Each powered door of a delivery robot swings on one upright pin, which joins the door's bracket to a driven crank.

- Bracket: two ears 1.9 mm thick, inner faces 95.6 mm apart, with 6 mm holes in line.
- Crank between them: two arms, each with a polymer bush of 6.03 mm bore, 10 mm long, with a 0.5 mm flange. The flanges' outer faces are 95 mm apart.
- The pin goes in from one end with the door in place, and must come out again with hand tools.
- A person leaning on the open door puts 100 N down, up to 148 mm from the pin: a couple of 14.8 N m on the two arms.
- The crank turns 116 degrees against the door, many times a day, without lubrication.
- Damp cleaning cloths; guests can see the pin.
- 8,000 a year.

One through pin lines up both arms by itself and goes in from one end. It is 303 stainless, which turns freely, needs no coating that would wear in the bushes, and stands damp cloths.

The shank is 5.95 mm, a running fit in the 6.03 mm bushes. The couple gives 14.8 N m / 84 mm = 176 N at each bush. The ears, 97.5 mm apart between their middles, take 14.8 N m / 97.5 mm = 152 N each. With about 7 mm from the bush's middle to the ear's, bending is near 50 MPa, well within the steel.

A head 7.9 mm across and 1.5 mm thick rests on one ear. At the other end a 4 mm groove takes an E-clip. It starts 99.7 mm from the head, against 99.4 mm over the ears, so the clip goes on without squeezing the bracket. The pin is 102.4 mm long under its head, and its tip has a 0.5 mm chamfer to find the holes.

At 17 diameters long it would bend away from the tool, so it is turned on a sliding-head lathe, whose guide bush holds the bar right beside the tool. Its tip then needs no centre hole.

CAD program (CadQuery, mm):

```python
"""Hinge pin."""

import cadquery as cq

CRANK_HIGH = 94
PIN_D = 6
BUSH_FLANGE = 0.5
END_PLAY = 0.3
SHEET = 1.9

EAR_Z = CRANK_HIGH / 2 + BUSH_FLANGE + END_PLAY
PIN_LONG, PIN_GROOVE, CLIP_GROOVE = 2 * (EAR_Z + SHEET) + 3, 2 * (EAR_Z + SHEET) + END_PLAY, 0.75  # for an E-clip DIN 6799 4
PIN_SHANK, PIN_HEAD, CLIP_D = PIN_D - 0.05, (7.938, 1.5), 4

r, (head_d, head) = PIN_SHANK / 2, PIN_HEAD

result = (
    cq.Workplane("XY")
    .circle(head_d / 2)
    .extrude(head)
    .faces("<Z")
    .workplane()
    .circle(r)
    .extrude(PIN_LONG)
    .faces("<Z")
    .chamfer(0.5)
    .cut(
        cq.Workplane("XY", origin=(0, 0, -PIN_GROOVE - CLIP_GROOVE))
        .circle(PIN_D)
        .circle(CLIP_D / 2)
        .extrude(CLIP_GROOVE)
    )
)
```
